This piece connects a pneumatic cylinder's rod to a fixed plate, and it must pass on thrust but no side load. The datum is the end face of the rod: 16 mm across, with an M8 thread 13 mm deep and flats 14 mm apart. The plate's front face is 6.5 mm away. The plate is 6.2 mm thick there, with an 11.5 mm hole on the axis, and behind it a 25 mm bore is free. The rod pushes the plate with 483 N and pulls it with 362 N, about once a minute for years. The plate may stand up to 0.75 mm off the axis in any direction. Keep the end play near 0.1 mm, or the head will knock at each reversal. The plate is put on after this piece is in the rod, and the joint is then closed from behind the plate. 200 a year.

The plate is held loosely between two shoulders, one of which must come off for assembly. I turn the fixed one from 303 stainless bar: a spool 16 mm across and 6.5 mm long, which fills the gap from rod to plate. Its last millimetre is fully round, so the push bears on a complete ring. The rest has flats 14 mm apart, like the rod's, for two spanners.

A 10 mm neck passes through the 11.5 mm hole with 0.75 mm to each side. It is 6.3 mm long in 6.2 mm of plate, which sets the 0.1 mm of play. An M5 thread in its end, 8.2 mm deep, takes a screw and a large washer as the second shoulder; they tighten on the neck and not on the plate.

Toward the rod an 11 mm long M8 stud has a 6.2 mm relief at its root, so the spool seats squarely. The pull puts 12 MPa on that section.

The part in OpenSCAD (millimetres):

```openscad
// Stroke coupling. Its screw and washer are tight on the neck, and the rear plate lies free between washer and spool.

$fn = 96;
eps = 0.01;

STROKE = 40;
LEAD_IN = 0.3;
DRILL_POINT = 140;
G18 = 9.728;  // G1/8 to ISO 228
PITCH = [[2.5, 0.45], [3, 0.5], [4, 0.7], [5, 0.8], [6, 1], [8, 1.25], [G18, 0.907]];
TAP_DRILL = [[3, 2.5], [4, 3.3], [5, 4.2], [6, 5], [8, 6.8], [G18, 8.8]];
TAP_RUN_OUT = 1.6;  // pitches of drilled hole under a thread
GRIP_STROKE = 10;
// the two types: a plain piston, or a longer one that carries a switch magnet
PLAIN = "CQ2B";
MAGNETIC = "CDQ2B";
function base_l(type) = type == MAGNETIC ? 33 : 23;  // a body is this much longer than its stroke
GRIP_TYPE = MAGNETIC;
STROKE_TYPE = PLAIN;  // the magnetic type doesn't fit between carriage and rear plate
GRIP_BODY_L = base_l(GRIP_TYPE) + GRIP_STROKE;
STROKE_BODY_L = base_l(STROKE_TYPE) + STROKE;
ROD_D = 16;
ROD_OUT = 7;
ROD_FLATS = 14;
ROD_THREAD_D = 8;
COUPLING_SLACK = 0.1;  // along the rod
STUD_L = 11;  // the M8 end in the rod
STUD_CHAMFER = 0.9;
STUD_RELIEF_D = 6.2;
STUD_RELIEF_L = 2;
NECK_D = 10;  // the stroke coupling's neck passes through the rear plate
NECK_SCREW = [5, 8];
NECK_THREAD = 8.2;
SPOOL_FLAT_L = 5.5;
ADAPTER_T = 12.5;
CARRIAGE_T = 15;
REAR_X = 147;
REAR_T = 8;
SPIGOT_SEAT = 1.8;
CARRIAGE_X = GRIP_BODY_L + ADAPTER_T + CARRIAGE_T;  // the face that carries the stroke cylinder
SPOOL_L = REAR_X - CARRIAGE_X - STROKE_BODY_L - ROD_OUT;  // the stroke coupling, from the rod to the rear plate
NECK_END = SPOOL_L + REAR_T - SPIGOT_SEAT + COUPLING_SLACK;

// A solid of revolution about Z from its [diameter, z] corners.
module revolved(corners) {
    rotate_extrude()
        polygon([for (c = corners) [c[0] / 2, c[1]]]);
}

function mouth(d, lead = LEAD_IN) =
    [[0, eps], [d + 2 * lead, eps], [d + 2 * lead, 0], [d, -lead]];

function drill_end(d, depth, point = DRILL_POINT) =
    [[d, -depth], [0, -depth - d / 2 / tan(point / 2)]];

function drilled_depth(d, thread) = thread + TAP_RUN_OUT * lookup(d, PITCH);

module tapped_hole(d, thread, point = DRILL_POINT) {
    drill = lookup(d, TAP_DRILL);
    revolved(concat(
        mouth(d),
        [[d, -thread], [drill, -thread]],
        drill_end(drill, drilled_depth(d, thread), point)
    ));
}

function stud() = [
    [0, -STUD_L],
    [ROD_THREAD_D - 2 * STUD_CHAMFER, -STUD_L],
    [ROD_THREAD_D, STUD_CHAMFER - STUD_L],
    [ROD_THREAD_D, -STUD_RELIEF_L],
    [STUD_RELIEF_D, -STUD_RELIEF_L],
    [STUD_RELIEF_D, 0]
];

module coupling() {
    difference() {
        revolved(concat(stud(), [
            [ROD_D, 0],
            [ROD_D, SPOOL_L],
            [NECK_D, SPOOL_L],
            [NECK_D, NECK_END - LEAD_IN],
            [NECK_D - 2 * LEAD_IN, NECK_END],
            [0, NECK_END]
        ]));
        for (a = [0, 180])
            rotate([0, 0, a])
                translate([ROD_FLATS / 2, -ROD_D / 2, -eps])
                    cube([ROD_D, ROD_D, SPOOL_FLAT_L + eps]);
        translate([0, 0, NECK_END])
            tapped_hole(NECK_SCREW[0], NECK_THREAD);
    }
}

coupling();
```
